This panel closes the rear of a welding cell's deck. People stand on it, and a robot pedestal is clamped down through it.

Positions are in mm from the frame's rear left corner, as seen from the front: x to the right, y toward the front.

- The frame is 1560 wide. The next panel begins at y = 600.
- Support: side rails 60 wide at both edges, a rear member from y = 0 to 60, and two bars 80 wide, centred on x = 535 and 1025.
- M16 pedestal screws go into the bars at x = 535 and 1025, y = 105, 340 and 575; 16 mm dowels at the same x, y = 220.
- Two more M16 screws, for a beam's bracket: x = 1373 and 1477, y = 580. They go into a pad under the panel, x = 1350 to 1500, y = 540 to 620.
- M20 lifting eyes: x = 55 and 1505, y = 55. Each is screwed into a pad 100 x 100 x 30 that is welded on the panel. These two and two at the front lift the whole cell, about 1380 kg, on legs within 45 degrees of upright.
- All threads and dowel fits are in the pieces above and below.
- A person puts 1 kN anywhere.
- The frame is welded mild steel; 150 a year.

The widest free span is 435 mm, between a rail and a bar. 1 kN in its middle gives 109 N m. At the front edge, where perhaps 150 mm of width helps, 6 mm plate sees 109,000 / 900 = 121 MPa, half the yield of S235. So the panel is 6 mm S235, laser-cut to 1560 x 598 mm, which leaves a 2 mm seam to its neighbour.

The lift goes through the panel too. If two of the four eyes take the cell, each pulls 1380 x 9.81 / 2 = 6.8 kN. Half of that acts on the pad's two inner sides, 45 mm inside the inner faces of rail and rear member. Over 200 mm of width, 6 mm plate sees 3400 x 45 / 1200 = 128 MPa, again about half the yield. A slanting leg shifts the pull outward, over the tubes. This holds only if the panel is welded to rail and rear member along both edges of each tube under the pads.

The panel locates nothing. All twelve holes are therefore 22 mm: 3 mm of room round the M16 screws and dowels, 1 mm round the M20 eyes. Welding can shift the panel a little without touching a screw, and one hole size serves all.

The corners have a 2 mm radius. The outline is broken by 0.5 mm on both faces, since hands and boots meet it.

CAD program (FreeCAD, mm):

```python
"""Rear panel. The origin lies under its middle, 780 from the frame's left edge and 299 from its rear; x points to the right, y to the rear, z up."""

import FreeCAD as App
import Part
from FreeCAD import Vector


def both_sides(points):
    """The points, then their mirror images about x = 0, in order round an outline."""
    return points + [(-x, y) for x, y in points[::-1] if x]


EDGE_BREAK = 0.5  # round the large cut plates, which no barrel takes
DECK_X, DECK_Y = (-1330, 230), (-340, 1660)
RAIL_H = 90
PANEL_T, SEAM = 6, 2
DECK_Z = RAIL_H + PANEL_T
SEAMS_Y = (-13, 746, 1060)
STAND_PAD_X = (-1160, -956)
PANELS = {"Front": (DECK_X, (DECK_Y[0], SEAMS_Y[0] - SEAM)), "Left": ((DECK_X[0], STAND_PAD_X[0] - SEAM), SEAMS_Y[:2]),
          "Middle": ((STAND_PAD_X[1] + SEAM, DECK_X[1]), SEAMS_Y[:2]), "Third": (DECK_X, (SEAMS_Y[1] + SEAM, SEAMS_Y[2])),
          "Rear": (DECK_X, (SEAMS_Y[2] + SEAM, DECK_Y[1]))}
PANEL_HOLE = 22
EYE_INSET = 55
EYES = [(x, y) for x in (DECK_X[0] + EYE_INSET, DECK_X[1] - EYE_INSET) for y in (DECK_Y[0] + EYE_INSET, DECK_Y[1] - EYE_INSET)]
ARM_AT = (-550, 1320)
PEDESTAL_BOLT_X, PEDESTAL_BOLT_Y = 245, (-235, 0, 235)
PEDESTAL_BOLTS = [(x, y) for x in (-PEDESTAL_BOLT_X, PEDESTAL_BOLT_X) for y in PEDESTAL_BOLT_Y]
PEDESTAL_DOWEL_Y = 120
PEDESTAL_DOWELS = both_sides([(PEDESTAL_BOLT_X, PEDESTAL_DOWEL_Y)])
POSITIONER_Y = 510
BEAM = (120, 60)
BEAM_OFFSET = 457
BRACKET = (160, 90, 20)
BRACKETS_X = (-424, 95)
BRACKET_BOLTS = [(-52, -8), (52, -8)]
BRACKETS = [(BRACKETS_X[0], -1, -1), (BRACKETS_X[1], -1, -1), (BRACKETS_X[0], 1, -1), (BRACKETS_X[1], 1, 1)]  # x, which beam, which side of it


def break_edges(plate):
    """Chamfers the outline of the plate, above and below."""
    return plate.makeChamfer(EDGE_BREAK, [e for e in plate.Edges if e.BoundBox.ZLength < 0.01])


def make_plate(size, *holes, radius=2, dressed=False):
    """A rectangle about the origin, with through holes given as (diameter, points)."""
    length, width, height = size
    plate = Part.makeBox(length, width, height, Vector(-length / 2, -width / 2, 0))
    if radius:
        plate = plate.makeFillet(radius, [e for e in plate.Edges if e.BoundBox.ZLength > height / 2])
    if dressed:
        plate = break_edges(plate)
    for d, points in holes:
        plate = plate.cut([Part.makeCylinder(d / 2, height, Vector(x, y, 0)) for x, y in points])
    return plate


def bracket_place(x, beam, side):
    return App.Placement(Vector(x, POSITIONER_Y + beam * BEAM_OFFSET + side * (BEAM[0] + BRACKET[1]) / 2, DECK_Z),
                         App.Rotation(Vector(0, 0, 1), 90 + 90 * side))


def panel_middle(name):
    return [sum(span) / 2 for span in PANELS[name]]


name = "Rear"
dressed = True

((x0, x1), (y0, y1)), (mx, my) = PANELS[name], panel_middle(name)
bolts = [(ARM_AT[0] + x, ARM_AT[1] + y) for x, y in PEDESTAL_BOLTS + PEDESTAL_DOWELS]
bolts += [tuple(bracket_place(*b).multVec(Vector(x, y, 0)))[:2] for b in BRACKETS for x, y in BRACKET_BOLTS]
inside = [(x - mx, y - my) for x, y in bolts + EYES if x0 < x < x1 and y0 < y < y1]

result = make_plate((x1 - x0, y1 - y0, PANEL_T), *[(PANEL_HOLE, inside)] * bool(inside), dressed=dressed)
Part.show(result)
```
